Pulling up under a filter base while its partner presses down on the funnel, this is the inner half of a hand-held spring clamp. All positions are from the pivot axis: the base's axis is 46 mm forward, and its downward-facing rim, flat from 49.8 to 51.8 mm diameter, is 8.4 mm below; a 45.3 mm bowl hangs through the middle, and the clamp slides on from the side. The 57 N must act on the base's axis even if the clamp sits at a slight tilt. The partner's sides are 44 mm apart inside at the 10 mm pivot pin, and forward of 21 mm they come down to 2 mm above the pivot. Two springs push down 15 mm behind the pivot and 9 mm below it with up to 135 N each, and fingers pull the handle with up to 51 N through 18°. Yearly need: 4,500, wiped with water and ethanol.

The force has to stay on the base's axis, so a rounded bead, 0.6 mm high, crosses the fork 46 mm from the pivot. The rim rests on this line instead of on whichever end of a flat fork is higher.

The lever is pressed from 3 mm 5052-H32 aluminium and anodised. Its U slot is 47 mm wide, about 0.8 mm clear of the bowl on each side and narrow enough to catch the rim. The channel is 43.4 mm wide at the pivot, 0.3 mm inside its partner on each side. Its sides stand 12 mm high along the fork, level with the pivot axis, and so stay 2 mm below the partner's; they rise to ears round the 10.2 mm pin holes. Ahead of the pivot they flare by 18.5°, which gives the prongs width beside the slot.

The handle falls at 65° and is 25 mm wide. It is curved across its width, with the rounded side towards the fingers, and this also stiffens it. Its tip is rounded, and it has a 6 mm hanging hole.

The model, in CadQuery:

```python
"""Lower lever."""

from math import cos, radians, sin, tan
import cadquery as cq

SKIRT_END = -14.4
PIVOT_X, PIVOT_Z, SHEET, BEND_R, LEVER_GAP = 46, -6, 3, 3, 0.3  # the sheet's gauge
ROCKER_R, ROCKER_H = 12, 0.6  # a bead across the lower fork keeps the clamp's force on the funnel's axis
BOTTOM = SKIRT_END - ROCKER_H - SHEET - PIVOT_Z
HALF_W, KINK_R, WALL_H = 25, 12, 12
ROOT_R, HANG_D, JOIN_X, OVERRUN = 4, 6, 10, 10
HALF, KINK, FLARE = HALF_W - SHEET - LEVER_GAP, -11.5, 18.5
FRONT, NOTCH, REAR, RELIEF = -55, 47, 24, (3.1, 30, 3)
FLOOR, ROOT, SLOPE, HOLLOW_R = BOTTOM + SHEET, 21, 65, 17
LENGTH, WIDTH, TIP, HOLE = 95, 25, 12, 79
PIN_HOLE = 10.2

# The plane of the handle: x runs down its middle, z out of its upper side.
HANDLE = cq.Plane(
    origin=(ROOT, 0, FLOOR),
    xDir=(cos(radians(SLOPE)), 0, -sin(radians(SLOPE))),
    normal=(sin(radians(SLOPE)), 0, cos(radians(SLOPE))),
)


def outline(points):
    """A closed sketch through the corners; a third number rounds a corner."""
    sketch = cq.Sketch().polygon([p[:2] for p in points + points[:1]])
    for a, b, radius in (p for p in points if len(p) == 3):
        sketch = sketch.reset().vertices(cq.selectors.NearestToPointSelector((a, b, 0))).fillet(radius)
    return sketch.reset()


def flipped(points):
    """The same corners on the other side of the first axis, in the opposite order."""
    return [(a, -b, *rest) for a, b, *rest in reversed(points)]


def channel(inset, depth=30):
    """The room within the lever's back and flared sides, so far inside their outer face."""
    half, kink = HALF - inset, KINK - inset * tan(radians(FLARE / 2))
    back, front = BOTTOM + inset, FRONT - OVERRUN
    side = [
        (front, half + (kink - front) * tan(radians(FLARE))),
        (kink, half, KINK_R + inset),
        (REAR + OVERRUN - inset, half),
    ]
    bead = (
        cq.Workplane("XZ", origin=(-PIVOT_X, 2 * HALF_W, BOTTOM + ROCKER_H - ROCKER_R))
        .circle(ROCKER_R + inset)
        .extrude(4 * HALF_W)
    )
    return (
        cq.Workplane("XY", origin=(0, 0, back))
        .placeSketch(outline(side + flipped(side)))
        .extrude(depth)
        .edges()
        .filter(lambda e: abs(e.Center().z - back) < 0.01 and abs(e.Center().y) > 1)
        .fillet(BEND_R + SHEET - inset)
        .cut(bead)
    )


def handle(below, width):
    """All that lies under the lever's floor and its hollow handle, so far below their upper face."""
    r, half = HOLLOW_R + below, width / 2
    edge = HOLLOW_R - r * (1 - (half / r) ** 2) ** 0.5
    room = cq.Workplane("XY", origin=(0, 0, -110 + FLOOR)).box(
        150, 60, 110 - below, centered=(False, True, False)
    )
    return (
        cq.Workplane(cq.Plane(HANDLE.origin, (0, 1, 0), HANDLE.xDir))
        .workplane(offset=-200)
        .moveTo(-half, edge)
        .threePointArc((0, -below), (half, edge))
        .lineTo(half, -200)
        .lineTo(-half, -200)
        .close()
        .extrude(400)
        .intersect(room)
        .edges(">Z")
        .edges("%ELLIPSE")
        .fillet(ROOT_R + SHEET - below)
    )


def fork(height):
    """Plan of the lever's body: the notch that passes the filter holder, and a relief at each side of the handle."""
    deep, wide, radius = RELIEF
    notch = (
        cq.Workplane("XY", origin=(-PIVOT_X - NOTCH / 2, 0, -height / 2))
        .slot2D(2 * NOTCH, NOTCH)
        .extrude(height)
    )
    reliefs = (
        cq.Workplane("XY", origin=(REAR, 0, -height / 2))
        .rarray(1, WIDTH + wide, 1, 2)
        .rect(2 * deep, wide)
        .extrude(height)
        .edges("|Z")
        .fillet(radius)
    )
    return (
        cq.Workplane("XY", origin=(FRONT, 0, 0))
        .box(REAR - FRONT, 4 * HALF_W, height, centered=(False, True, True))
        .cut(notch)
        .edges("|Z")
        .edges(cq.selectors.BoxSelector((FRONT - 1, -NOTCH / 2 - 1, -1), (FRONT + 1, NOTCH / 2 + 1, 1)))
        .fillet(3)
        .cut(reliefs)
    )


LOWER_SIDE = [(FRONT, BOTTOM - 1), (FRONT, BOTTOM + WALL_H, 2), (-16, BOTTOM + WALL_H, 6), (-6, 8, 6), (4.5, 8, 7), (20, BOTTOM + 8),
              (REAR, BOTTOM + 8), (REAR, BOTTOM - 1)]

# The handle's outline is carried along x, to both sides of its plane.
edge = [(-40, WIDTH / 2), (LENGTH, WIDTH / 2, TIP)]
face = outline(edge + flipped(edge)).faces().val().moved(HANDLE.location)
blank = cq.Workplane(obj=cq.Solid.extrudeLinear(face, cq.Vector(60, 0, 0))).union(
    cq.Workplane(obj=cq.Solid.extrudeLinear(face, cq.Vector(-60, 0, 0)))
)
hang_hole = (
    cq.Workplane(HANDLE)
    .workplane(offset=-5)
    .center(HOLE, 0)
    .circle(HANG_D / 2)
    .extrude(10)
)
grip = (
    handle(0, WIDTH + 2)
    .cut(handle(SHEET, WIDTH + 4))
    .intersect(blank)
    .cut(hang_hole)
    .intersect(cq.Workplane("XY", origin=(JOIN_X, 0, 0)).box(150, 60, 300, centered=(False, True, True)))
)

side = (
    cq.Workplane("XZ", origin=(0, 2 * HALF_W, 0))
    .placeSketch(outline(LOWER_SIDE))
    .extrude(4 * HALF_W)
)
pin_hole = (
    cq.Workplane("XZ", origin=(0, 1.5 * HALF_W, 0))
    .circle(PIN_HOLE / 2)
    .extrude(3 * HALF_W)
)
part = (
    channel(0)
    .cut(channel(SHEET))
    .intersect(side)
    .intersect(fork(60))
    .cut(cq.Workplane("XY", origin=(JOIN_X, 0, 0)).box(REAR, WIDTH, 60, centered=(False, True, True)))
    .union(grip)
    .cut(pin_hole)
)

result = part
```
